Welding current and shielding gas enter the torch's neck here, at a joint that opens whenever the neck is changed. Depths count back from the front face.

The neck brings a cone, 17 mm across at the face and 13 at depth 14. Beyond it a plain 12.9 spigot with an O-ring reaches depth 22. A 4 mm dowel, 12.2 off the axis, lets the neck in one way only. The collar lies in an insulating sleeve of 32 bore, whose floor is at depth 34 and has a 22 mm hole for whatever leads to the cable.

The cable has 48 mm² of fine copper strands, laid round an 8 mm gas hose with an M8 nipple. It is crimped on. Load is 250 A at 60% duty, with a 4 mm wire liner through the centre. 800 a year.

250 A at 60% duty heats like 194 A. Free-cutting brass carries that with ease at these sizes and turns quickly. It takes cold bending poorly, so the crimp has to be tested.

The collar is 31.85 mm across and 34 long, bonded into its sleeve. The female cone carries the current over some 660 mm², 0.3 A/mm². Behind it a 13 mm bore runs to depth 23, 1 mm deeper than the neck's spigot, so the cone always seats first and the O-ring only seals gas.

The tail is 18 mm outside and 14 inside, with the strands crimped 18 mm deep round the hose. Its 100 mm² of brass sees 1.9 A/mm². At the barrel's floor an M8 thread takes the gas nipple. From there a 6.75 mm hole leads on to the neck, wide enough for the liner and the gas round it. The dowel's hole leaves 1.7 mm of brass on either side.

CAD program (FreeCAD, mm):

```python
"""Power pin. Its axis is z and the neck's side is up: the front face lies at z = 122, the end of the tail at z = 62."""

import FreeCAD as App
import Part
from FreeCAD import Vector

UP = Vector(0, 0, 1)
BOND = 0.15
PITCH = {3: 0.5, 4: 0.7, 5: 0.8, 6: 1, 8: 1.25, 10: 1.5, 12: 1.75, 15: 1, 16: 2}
PIN_D = 32
PIN_TAIL = 62
PIN_START = 88
PIN_END = 122
GAS_BORE = 8
CONE = (13, 17)
CONE_START = 108
FERRULE_START = 100


def turned(profile):
    """A body of revolution from points (diameter, height)."""
    points = [Vector(d / 2, 0, z) for d, z in profile]
    section = Part.Face(Part.makePolygon(points + points[:1]))
    return section.revolve(Vector(0, 0, 0), UP, 360)


def ream(size, depth, at):
    """A reamed hole that opens upward at a point, with its pilot drilled 1 deeper."""
    pilot = round(size - 0.2, 1)
    hole = Part.makeCylinder(size / 2, depth, at - UP * depth)
    drilled = Part.makeCylinder(pilot / 2, depth + 1, at - UP * (depth + 1))
    return hole.fuse(drilled).removeSplitter()


NECK_DOWEL, NECK_DOWEL_AT = (4, 14), Vector(0, 12.2, PIN_END)  # lets the neck in one way only
BARREL_FLOOR, NIPPLE_END = PIN_TAIL + 18, PIN_TAIL + 27  # the cable's strands are crimped in the pin's tail, round the nipple of the gas hose
POWER_PIN = [(17, PIN_TAIL), (18, PIN_TAIL + 0.5), (18, PIN_START), (PIN_D - BOND - 1, PIN_START), (PIN_D - BOND, PIN_START + 0.5), (PIN_D - BOND, PIN_END - 0.5),
             (PIN_D - BOND - 1, PIN_END), (CONE[1], PIN_END), (CONE[0], CONE_START), (CONE[0], FERRULE_START - 1), (GAS_BORE - PITCH[GAS_BORE], FERRULE_START - 1),
             (GAS_BORE - PITCH[GAS_BORE], NIPPLE_END + 3), (GAS_BORE, NIPPLE_END + 3), (GAS_BORE, BARREL_FLOOR), (14, BARREL_FLOOR), (14, PIN_TAIL + 0.5), (15, PIN_TAIL)]

piece = turned(POWER_PIN)
piece = piece.cut(ream(NECK_DOWEL[0], 8, NECK_DOWEL_AT))

result = piece
Part.show(result)
```
